A gripper's finger is pushed by a slotted cam. To save grip force, we want something that rolls between the slot and the finger's pin.

Datum: floor of the cam's pocket, z 0. The cam fills z 0.2 to 2.2, and its slot will be cut to suit this part. The pin's foot is Ø2.97 and reaches down to z 0.2, with a chamfer of 0.3 at its end. A collar of Ø4.2 on the pin closes the space above at z 2.5. At assembly the part goes down with the pin through a slot 4.7 mm wide.

The cam pushes it with up to 61 N, on either side in turn, 180 times a minute. Grease is put in once and has to last. Temperature 0 to 60 °C. Yearly need: 4,000.

A plain ring does it. There is no room for needles: between the pin and the 4.7 mm slot, less than 0.9 mm is left on each side.

Friction acts at the bore and the cam pushes at the outside, so the larger the outside, the less is lost. I go to Ø4.5, which still passes the assembly slot with 0.1 mm a side. With a greased friction of 0.2 in the Ø3 bore, the loss at the rim is 0.2 × 3 / 4.5 = 0.13.

The width is 2.3 mm in a space of 2.5. So it turns freely, and the 1.7 mm between its chamfers bears on the cam wherever it floats. Clear of chamfers, at least 1.6 mm of bore bears on the pin: 61 / (3 × 1.6) = 13 MPa, low enough for grease.

It is turned and parted from stainless 420 bar, hardened, and ground in the bore, outside and on both faces. Chamfers of 0.3 outside lead it into the slot.

The part in build123d (millimetres):

```python
"""Cam roller."""

from math import radians, tan
from build123d import *

DRILL_POINT = 140
EDGE = 0.2  # broken edge
LEAD = 0.3  # lead-in chamfer
CAM_ROLLER_D, CAM_ROLLER_BORE, CAM_ROLLER_W = 4.5, 3, 2.3
BASE = (Align.CENTER, Align.CENTER, Align.MIN)


def point_length(diameter):
    return diameter / 2 / tan(radians(DRILL_POINT / 2))


class DrilledHole(BasePartObject):
    """A hole down from the location: (diameter, depth) steps, a 90 degree mouth and the drill's point."""

    def __init__(self, *steps, mouth_d=0, mode=Mode.SUBTRACT):
        first, (last, depth) = steps[0][0], steps[-1]
        points = [(0, 0), (mouth_d / 2, 0)] if mouth_d else [(0, 0)]
        z = (first - mouth_d) / 2 if mouth_d else 0
        for diameter, to in steps:
            points += [(diameter / 2, z), (diameter / 2, -to)]
            z = -to
        points.append((0, -depth - point_length(last)))
        outline = Face(Wire.make_polygon([(r, 0, h) for r, h in points]))
        super().__init__(Solid.revolve(outline, 360, Axis.Z), mode=mode)


with BuildPart() as roller:
    Cylinder(CAM_ROLLER_D / 2, CAM_ROLLER_W, align=BASE)
    chamfer(roller.edges().filter_by(GeomType.CIRCLE), LEAD)
    with Locations((0, 0, CAM_ROLLER_W)):
        DrilledHole((CAM_ROLLER_BORE, CAM_ROLLER_W), mouth_d=CAM_ROLLER_BORE + 2 * EDGE)

result = roller.part
```
